- Joins the two arms of a scissor lift's outer frame, so that the frame doesn't lean sideways when the robot on top swings.
- Datum: the frame's middle pivot. Two members per frame, one 170 mm from the pivot along the arms and one 375 mm away on the other side.
- The arms are steel box tubes, 38.1 mm high, with their inner faces 327.75 mm apart. The member is welded to those faces.
- An inner pair of arms, also 38.1 mm high, crosses at the pivot. At the lowest position it makes 19.3° with the outer pair and must not touch the nearer member. In the lift's upper stage a 10 mm cable is tied along one inner arm, on the edge that faces this member, and must not be pinched.
- The robot's base drive reacts with up to 150 N m about the vertical, and its brake with up to 245 N m in a stop.
- Powder coated; humid air.
- 600 a year.

Stiffness decides this piece: the frame leans by bending its cross members and their corners.

Square tube of 31.75 x 2.4 mm has a second moment of about 39,000 mm⁴, twice that of 25.4 mm tube with the same wall. It still leaves 3.2 mm of arm above and below for the weld. That strip is the arm's rounded corner, of 3.3 mm radius, so the weld has no flat there and must be built up on the curve.

A larger tube would crowd the folding lift. At the lowest position the member 170 mm from the pivot stands 170 × sin 19.3° = 56 mm from the inner arm's centre line. Half the arm and half the turned tube take 39 mm of that, so 17 mm stays free. Where the cable lies on the inner arm only 7 mm is left, so it must be tied there without a bow.

It is sawn square to 327.75 mm, which also sets the frame's width in the welding jig. It has no holes.

The model, in build123d:

```python
"""Tie tube, along x. The origin is its own middle, not the frame's pivot."""

from build123d import *

TUBE_W = 19.05
TUBE_INSIDE_R = 0.9
BUSH_FLANGE = 5
INNER_X = 143
WELD_PLAY = 0.35
SHIM = (12, 18, 1)  # two on each pin; the fitter moves them from side to side to take up 1 mm of weld pull either way
SHIM_T = SHIM[2]
OUTER_X = INNER_X + TUBE_W + 2 * BUSH_FLANGE + WELD_PLAY + SHIM_T
CROSS_WALL = 2.4
TIE = 31.75
TIE_LEN = 2 * OUTER_X - TUBE_W
width = TIE
height = TIE
wall = CROSS_WALL
length = TIE_LEN

with BuildPart() as piece:
    with BuildSketch(Plane.YZ):
        RectangleRounded(width, height, wall + TUBE_INSIDE_R)
        RectangleRounded(width - 2 * wall, height - 2 * wall, TUBE_INSIDE_R, mode=Mode.SUBTRACT)
    extrude(amount=length / 2, both=True)

result = piece.part
```
